This removable tray carries a heated aluminium block and locates a lab plate over it; 1,000 a year. Datum: x = y = 0 at the middle, z = 0 at the post shoulders that it rests on.

- Posts, 10 mm, stand at (±68.5, ±50), with 6.4 mm tips 6 mm high. Hand screws, M4, come from above.
- The block, 109 x 73 mm, at up to 100 °C, has its underside at z 2 and M3 threads at (±45, ±27). Heater and cut-out hang up to 4 mm below it. A 2 mm sponge gasket seals round them.
- The plate, 127.76 x 85.48 mm, hangs with its lower edge at z 4.
- A 7 x 19 mm socket snaps in at (-42, 0).
- Two spring clips stand on a face at z 9, with 2.9 mm screws at (±75, ±5).
- Below, a fixed kerb round the socket reaches z -7.5, and fixed collars round the posts, 19 mm wide, reach z -6.

Spills must drain without reaching the heater. It shakes at 1,400 rpm, and hands press with 100 N.

The tray must insulate, stay stiff near 100 °C and locate a plate to a few tenths. Glass-filled PBT, injection moulded with 2.5 mm walls, does all three.

It steps down twice. The nest is 128.3 x 86.1 mm, which leaves the plate about 0.3 mm a side, with a chamfer to lead it in. Its floor lies 3.4 mm below the plate's edge, so the block alone carries the plate. Below it a pocket of 101 x 65 mm holds heater and socket, and its underside clears the kerb by 1 mm. The collars stand outside the pocket, 4.1 mm below the nest's underside.

The block stands on four bosses 7.5 mm wide, so little heat passes into the plastic. They also stop the gasket at 1.4 mm, a 30% squeeze. Four 5 mm drains with drip rims lie outside the gasket.

Bosses under the deck rest on the post shoulders, and 6.8 mm holes take the tips. A skirt stiffens the 160 x 120 mm outline.

The model, in CadQuery:

```python
"""Block base. An insulating tray; its upper pocket is the nest for an ANSI/SLAS 1 plate.

The post shoulders, z = 0 in the brief, are at z = 75 here.
"""

from math import radians, tan
import cadquery as cq

ROOT_R = 0.7
NEST = (128.3, 86.1)
PITCH = 9
BASE, BASE_R, BASE_T, BASE_Z, DECK_Z = (160, 120), 6, 2.5, 75, 84
NEST_Z = 75.6
DRAINS, DRAIN_D = [(x, y) for y in (-26, 26) for x in (-59.5, 59.5)], 5  # in the nest's floor, outside the gasket
BELLY = (101, 65)
BELLY_Z = 71
BLOCK_Z = 77
BLOCK_BOSSES, HEAD_SINK = [(x, y) for y in (-3 * PITCH, 3 * PITCH) for x in (-5 * PITCH, 5 * PITCH)], 1
SOCKET_X = -42
SOCKET = (7, 19)
POSTS = [(x, y) for y in (-50, 50) for x in (-68.5, 68.5)]
POST_D = 10
PILOT_HOLE = 6.8
CLIP_HOLES = [(75, -5), (75, 5)]


def slab(size, r, z0, z1, taper=0, grow=0):
    """A round-cornered block that narrows from z0 to z1."""
    outline = cq.Sketch().rect(size[0] + 2 * grow, size[1] + 2 * grow).vertices().fillet(r + grow)
    return cq.Workplane(origin=(0, 0, z0)).placeSketch(outline).extrude(z1 - z0, taper=taper)


def turned(outline):
    """A round piece from its (diameter, z) corners."""
    return (
        cq.Workplane("XZ")
        .polyline([(d / 2, z) for d, z in outline])
        .close()
        .revolve(360, (0, 0, 0), (0, 1, 0))
    )


def pegs(places, d, z0, z1, taper=0):
    """Bosses or holes that narrow from z0 to z1."""
    peg = turned([(0, z0), (d, z0), (d - 2 * abs(z1 - z0) * tan(radians(taper)), z1), (0, z1)]).val()
    return cq.Workplane().pushPoints(places).eachpoint(lambda loc: peg.moved(loc))


def floor_at(part, z):
    """The largest flat face at that height."""
    faces = part.faces("|Z").filter(lambda f: abs(f.Center().z - z) < 0.01).vals()
    return max(faces, key=lambda f: f.Area())


under, bottom = DECK_Z - BASE_T, BELLY_Z - BASE_T
clip_holes = [(s * x, y) for x, y in CLIP_HOLES for s in (-1, 1)]

p = (
    slab(BASE, BASE_R, BASE_Z, DECK_Z, 1)
    .faces(">Z")
    .edges()
    .fillet(0.8)
    .cut(slab(BASE, BASE_R, BASE_Z, under, 1, grow=-BASE_T))
    .union(slab(NEST, 2.5, under, NEST_Z - BASE_T, 0.6, grow=BASE_T))
    .union(slab(BELLY, 3, NEST_Z - BASE_T, bottom, 1, grow=BASE_T))
    .union(pegs(POSTS, POST_D, BASE_Z, under, -0.6))
    .union(pegs(clip_holes, 6, BASE_Z + 1, under, -1))
    .union(pegs(DRAINS, DRAIN_D + 3, BELLY_Z, NEST_Z, -1))  # drip rims
    .cut(slab(NEST, 1, NEST_Z, DECK_Z, -0.6))
    .cut(slab(NEST, 1, DECK_Z - 0.8, DECK_Z, -45))
    .cut(slab(BELLY, 3, BELLY_Z, NEST_Z, -1))
    .union(pegs(BLOCK_BOSSES, 7.5, BLOCK_Z, BELLY_Z, -1))
)
p = p.newObject([floor_at(p, under), floor_at(p, BELLY_Z)]).edges().fillet(ROOT_R)
p = (
    p.cut(pegs(POSTS, PILOT_HOLE, under, BASE_Z, -0.6))
    .cut(pegs(POSTS, 4.5, under, DECK_Z, -0.6))
    .cut(pegs(clip_holes, 2.4, BASE_Z, DECK_Z))
    .copyWorkplane(cq.Workplane("YX", origin=(0, 0, bottom)))
    .pushPoints([(y, x) for x, y in BLOCK_BOSSES])
    .cskHole(2 * 1.7, 2 * (3.4 + HEAD_SINK), 90, BLOCK_Z - bottom)
    .cut(pegs(DRAINS, DRAIN_D, BELLY_Z, NEST_Z, 1))
    .cut(cq.Workplane(origin=(SOCKET_X, 0, bottom)).box(*SOCKET, BASE_T, centered=(True, True, False)))
)

result = p
```
